Four plug-in jaws at 120 V to neutral and 208 V between lines, 20 A, need an insulating holder, indoors at up to 40 °C. Datum: centre of the window in the steel mounting plate, on its busway side; x right, z up, depth positive into the box, mm.

- Plate 2 thick, window 68.5 × 122.5; M4 screws at (−44,±82.5), (63.5,−7.5).
- The busway takes a nose 67.5 × 121.5, corners 13, to depth −8.
- Five bays, pitch 22.2, about the centre: L1, empty, L2, N, L3 from the top.
- Jaws: 12.7 wide, 14 across the lips, on a 2 thick tang. Heels push at depth 17.5. Behind, the tail seats at 22.5 and hangs 15 below the bay. Each takes 20 N either way and must shift 0.3 up and down.
- Terminals: x −21 (lines), 28 (neutral), 7.5 below the bay; screw ends reach depth 17.4.
- Cover: x −47 to 56, 152 high, rim at 24.5; screws at (−22,−68), (22,68), seats at 32.5. Its 2.8 pins, at x 0 and 7.5 below each jaw's bay, pass through the tails to depth 20 and keep the jaws from sliding back.

Yearly: 3,000.

Live jaws, five bays and a cover seat in one piece call for injection moulding. PA6-GF30 V0 insulates and resists flame. Main walls are 2.5 mm, with draft on the standing faces.

The nose is a cup that stands 8 mm out through the plate, with a chamfered edge to lead it into the busway. A flange behind the plate takes the three screws.

Each bay has a square port beside a 2.6 mm slot. The port is 15.6 mm wide and at least 14.1 mm high, so a finished jaw goes in from behind and slides sideways. The slot leaves the tang 0.3 mm each way. The floor at depth 17.5 takes the push on the heels; pegs at 22.5 seat the tails against the pull.

Ribs in front of the floor and barriers 8 mm high behind it part the poles. Cored 12 mm pockets clear the terminal screws' ends. A 2.2 mm wall surrounds the terminals up to the cover's rim, and two cored posts take its screws.

The model, in FreeCAD:

```python
"""Insulator."""

import FreeCAD as App
import Part
from FreeCAD import Vector
import math

SHEET = 2
CLEAR = {4: 4.5, 6: 6.6}
DOME_H = 3.6
BUS_FACE_Y = -DOME_H  # depth of the busway's face; domed screw heads hold the mounting plate off it
NUT_Z = 82.5  # of the two left screws, above and below the window's centre
CUP_W = 67.5
CUP_H = 121.5
CUP_R = 13
WALL = 2.5
DRAFT = 1
RIM_H = 4.4 - BUS_FACE_Y  # it enters the plug-in opening and holds the unit along the busway
FLOOR_Y, RIB_Y, BOSS_Y, PEG_Y = 17.5, 8, 8.5, 12
PITCH = 22.2
BAYS = [i * PITCH for i in (2, 1, 0, -1, -2)]
LINE_BAYS, NEUTRAL_BAY = BAYS[::2], BAYS[3]
JAW_BAYS = [*LINE_BAYS, NEUTRAL_BAY]
RIB_DROP, BOSS_DROP, PEG_D, PILOT = 16, 7.5, 7.5, 2.8
BOSS_D, LINE_BOSS_X, NEUTRAL_BOSS_X = 16, -19, 30
SLOT_H, PORT_X0, PORT_X1, PORT_DROP = 2.6, 5.2, 20.8, 14.5
CUP_SCREWS = [(-44, NUT_Z), (-44, -NUT_Z), (63.5, -BOSS_DROP)]
CUP_FLANGE = [(-53, -91), (-30, -91), (60, -80), (72, -22), (72, 7), (60, 80), (-30, 91), (-53, 91)]
BARRIER_DROP, BARRIER_H, POSTS, POST_D = 17.5, 8, [(-22, -68), (22, 68)], 8
RESTS = [(-27 if z in LINE_BAYS else 22, z - BOSS_DROP) for z in JAW_BAYS]
CAP_Y, CAP_X0, CAP_X1, CAP_H, CAP_R = 32.5, -47, 56, 152, 8
FENCE_Y = 24.5
FENCE_T = 2.2
JAW_W = 12.7
TAIL_Y = FLOOR_Y + 2 * WALL


def shrink(y0, y1, draft):
    """What the draft takes off each side between two depths."""
    return abs(y1 - y0) * math.tan(math.radians(draft))


def wedge(y0, y1, x, z, size0, size1):
    """A block about (x, z) with one (width, height) at depth y0 and another at y1."""
    (ya, (wa, ha)), (yb, (wb, hb)) = sorted([(y0, size0), (y1, size1)])
    return Part.makeWedge(
        x - wa / 2, ya, z - ha / 2, z - hb / 2, x - wb / 2,
        x + wa / 2, yb, z + ha / 2, z + hb / 2, x + wb / 2,
    )


def bars(y0, y1, points, width, height, draft=DRAFT):
    """Drafted rectangular studs from depth y0, where they are widest, to y1."""
    s = 2 * shrink(y0, y1, draft)
    return [wedge(y0, y1, x, z, (width, height), (width - s, height - s)) for x, z in points]


def rounded(y0, y1, width, height, radius, draft=DRAFT, x=0):
    """A drafted block with rounded corners; its size is that at depth y0."""
    s = shrink(y0, y1, draft)
    a, b = width / 2 - radius, height / 2 - radius
    parts = [
        wedge(y0, y1, x, 0, (width, 2 * b), (width - 2 * s, 2 * b)),
        wedge(y0, y1, x, 0, (2 * a, height), (2 * a, height - 2 * s)),
    ]
    for i in (-1, 1):
        for k in (-1, 1):
            cx, cz = x + i * a, k * b
            profile = Part.Face(Part.makePolygon([
                Vector(cx, y0, cz),
                Vector(cx + i * radius, y0, cz),
                Vector(cx + i * (radius - s), y1, cz),
                Vector(cx, y1, cz),
                Vector(cx, y0, cz),
            ]))
            parts.append(profile.revolve(Vector(cx, 0, cz), Vector(0, -i * k, 0), 90))
    return parts[0].multiFuse(parts[1:]).removeSplitter().Solids[0]


def rounds(y0, y1, points, d, draft=DRAFT):
    """Drafted round studs from depth y0, where they are widest, to y1."""
    turn = App.Rotation(Vector(1, 0, 0), 90 if y1 < y0 else -90)
    studs = []
    for x, z in points:
        stud = Part.makeCone(d / 2, d / 2 - shrink(y0, y1, draft), abs(y1 - y0))
        stud.Placement = App.Placement(Vector(x, y0, z), turn)
        studs.append(stud)
    return studs


def prism(y, points, depth):
    """A straight prism on an (x, z) outline, from depth y towards the busway."""
    corners = [Vector(x, y, z) for x, z in points]
    return Part.Face(Part.makePolygon(corners + corners[:1])).extrude(Vector(0, -depth, 0))


def edges_at(shape, y):
    """The edges centred at depth y."""
    return [e for e in shape.Edges if abs(e.CenterOfMass.y - y) < 0.1]


def cap_outline(y0, y1, inset, draft):
    return rounded(
        y0, y1, CAP_X1 - CAP_X0 - 2 * inset, CAP_H - 2 * inset, CAP_R - inset,
        draft, (CAP_X0 + CAP_X1) / 2,
    )


flange_y, rear_y = SHEET + WALL, FLOOR_Y + WALL
pegs = [(0, z - BOSS_DROP) for z in BAYS]
bosses = [(LINE_BOSS_X if z in LINE_BAYS else NEUTRAL_BOSS_X, z - BOSS_DROP) for z in BAYS]

# the open room in the cup, between its ribs and bosses
room = rounded(-RIM_H, FLOOR_Y, CUP_W - 2 * WALL, CUP_H - 2 * WALL, CUP_R - WALL)
room = room.makeFillet(0.6, edges_at(room, FLOOR_Y))
ribs = bars(FLOOR_Y, RIB_Y, [(0, z - RIB_DROP) for z in BAYS[:-1]], CUP_W, 2, 2 * DRAFT)
# a web ties each peg to the rib below it
webs = bars(
    FLOOR_Y, PEG_Y,
    [(0, z + (BOSS_DROP - RIB_DROP) / 2) for _, z in pegs],
    2, RIB_DROP - BOSS_DROP,
)
room = (
    room.cut(ribs)
    .cut(rounds(FLOOR_Y, BOSS_Y, bosses, BOSS_D + 0.3))
    .cut(rounds(FLOOR_Y, PEG_Y, pegs, PEG_D))
    .cut(webs)
)

fence = cap_outline(flange_y, FENCE_Y, 0, DRAFT / 2).cut(
    cap_outline(flange_y, FENCE_Y, FENCE_T, -DRAFT / 2)
)
for x, z in POSTS:  # a web ties each post to it
    end = math.copysign(CAP_H / 2 - 1, z)
    fence = fence.fuse(
        bars(flange_y, FENCE_Y - 1, [(x, (z + end) / 2)], 2.4, abs(end - z), DRAFT / 2)[0]
    )

collar = rounded(SHEET, SHEET - WALL, CUP_W, CUP_H, CUP_R, 0)  # the rim is straight next to the flange
flange = prism(flange_y, CUP_FLANGE, WALL)
flange = flange.makeFillet(8, edges_at(flange, flange_y - WALL / 2))
rim = rounded(SHEET, -RIM_H, CUP_W, CUP_H, CUP_R)
rim = rim.makeChamfer(1.2, edges_at(rim, -RIM_H))
cup = rim.multiFuse([
    rounded(SHEET, rear_y, CUP_W, CUP_H, CUP_R),
    collar,
    flange,
]).removeSplitter().Solids[0]
# the cup's foot on the flange
foot = [
    e for e in edges_at(cup, flange_y)
    if abs(e.CenterOfMass.x) < CUP_W / 2 + 1 and abs(e.CenterOfMass.z) < CUP_H / 2 + 1
]
cup = cup.makeFillet(1, foot)

# barriers between the tails
barriers = bars(
    rear_y, rear_y + BARRIER_H, [(0, z - BARRIER_DROP) for z in BAYS[:-1]], CUP_W - 2, 1.8
)
# a rest beside each terminal takes the screwdriver's push
rests = bars(rear_y, TAIL_Y, RESTS, 1.8, 10)
# seats of tails and cap
seats = rounds(rear_y, TAIL_Y, pegs, PEG_D) + rounds(flange_y, CAP_Y, POSTS, POST_D + 1)
cup = cup.multiFuse([fence, *barriers, *rests, *seats]).removeSplitter()
cup = cup.cut(room)

for z in BAYS:  # a jaw enters by the square port and slides into the slot
    slot_x = -JAW_W / 2 - 0.2
    port_z = max(z - PORT_DROP, WALL + 1 - CUP_H / 2)
    cup = cup.cut(prism(rear_y, [
        (slot_x, z + SLOT_H / 2),
        (PORT_X1, z + SLOT_H / 2),
        (PORT_X1, port_z),
        (PORT_X0, port_z),
        (PORT_X0, z - SLOT_H / 2),
        (slot_x, z - SLOT_H / 2),
    ], WALL))

# cored holes
core_room = bars(
    rear_y, BOSS_Y + 2, [(0, 0)],
    CUP_W - 2 * WALL, CAP_H,  # they stop short of the side wall
    DRAFT / 2,
)[0]
boss_cores = [
    core.common(core_room) for core in rounds(rear_y, BOSS_Y + 2, bosses, BOSS_D - 4, DRAFT / 2)
]
cup = cup.cut(boss_cores)
for y0, y1, points, d in (
    (TAIL_Y, PEG_Y + 2, pegs, PILOT + 0.2),
    (CAP_Y, CAP_Y - 12, POSTS, PILOT),
    (SHEET, CAP_Y - 14, POSTS, POST_D / 2),
):
    cup = cup.cut(rounds(y0, y1, points, d, DRAFT / 2))
cup = cup.cut([
    Part.makeCylinder(CLEAR[4] / 2, WALL, Vector(x, SHEET, z), Vector(0, 1, 0))
    for x, z in CUP_SCREWS
])

result = cup.removeSplitter()
Part.show(result)
```
